An operator closes or opens a circuit breaker by pressing a stem through the front panel. This part is what the finger meets. The panel's front face is the datum.

- Stem: its shoulder, 7.95 mm across, is 14 mm behind the datum. In front of it come a 2 mm neck and 13 mm of M6 thread.
- Guard: a fixed sleeve from 5 mm behind the datum to 16 mm in front. Its bore is 28 mm at the panel and widens to 30 at the rim.
- Travel: 10 mm inwards. Force: up to 105 N.
- The finger surface stays inside the guard, so that nobody leans on it by accident, but in front of the panel even when pressed.
- No gap that admits a finger or a tool, at either end of travel.
- Indoor use, bare hands. Two per unit, 1,200 a year.

A plain cylinder does everything here: 26 mm across and 26 long. It is turned from acetal rod, which slides in the guard without grease. At 1,200 a year a mould would not pay.

The diameter leaves 1 mm all round where the guard is narrowest. The length puts the face 12 mm in front of the panel, 4 mm below the guard's rim. Fully pressed it is still 2 mm proud, and the body still closes the guard's bore at the panel.

The M6 thread is 17 mm deep, so the stem's 15 mm end never touches bottom and the back face seats on the shoulder. That ring of 21 mm² takes the push: 105/21 = 5 MPa, which acetal bears easily. Both rims have 1.5 mm chamfers, the front one for the finger's sake.

The model, in build123d:

```python
"""Push button. Origin: the middle of its back face, 14 mm behind the panel's front face at rest; z points toward the operator."""

from functools import cache
from build123d import *

ZERO = (0, 0)
GAS_THREAD = 13.16  # G1/4
PITCH = {3: 0.5, 4: 0.7, 6: 1, 8: 1.25, 10: 1.5, 12: 1.75, GAS_THREAD: 1.337, 14: 1.5, 16: 2}
TAP_DRILL = {3: 2.5, 4: 3.3, 6: 5, 8: 6.8, 10: 8.5, 12: 10.2, GAS_THREAD: 11.8, 14: 12.5, 16: 14}
BUTTON_THREAD = 15


def drill(spots, d, plane=Plane.XY, span=(-1500, 1500)):
    with BuildSketch(plane.offset(span[0])) as holes:
        with Locations(*spots):
            Circle(d / 2)
    extrude(holes.sketch, span[1] - span[0], mode=Mode.SUBTRACT)


def tapped(size, mouth, end, spots=(ZERO,), plane=Plane.XY):
    """Blind threads from the mouth to their end, drilled three pitches deeper."""
    beyond = 3 * PITCH[size] * (1 if end > mouth else -1)
    drill(spots, size, plane, sorted((mouth, end)))
    drill(spots, TAP_DRILL[size], plane, sorted((mouth, end + beyond)))


def turn(*profile, mode=Mode.ADD):
    """A closed (radius, z) profile, revolved about z; a third number rounds that corner."""
    with BuildSketch(Plane.XZ) as section:
        Polygon(*[p[:2] for p in profile], align=None)
        for r, z, radius in [p for p in profile if len(p) == 3]:
            fillet(section.vertices().sort_by_distance((r, z, 0))[0], radius)
    revolve(section.sketch, Axis.Z, mode=mode)


def stepped(*steps, start=0, lead=0.5):
    """A shaft along z from (diameter, z where it ends) steps, with a lead-in at both ends."""
    profile, z = [], start
    for d, end in steps:
        profile += [(d / 2, z), (d / 2, end)]
        z = end
    first, last = profile[0][0], profile[-1][0]
    turn((0, start), (first - lead, start), (first, start + lead), *profile[1:-1], (last, z - lead), (last - lead, z), (0, z))


@cache
def make_push_button():
    with BuildPart() as part:
        stepped((26, 26), lead=1.5)
        tapped(6, 0, BUTTON_THREAD + 2)
    return part.part


result = make_push_button()
```
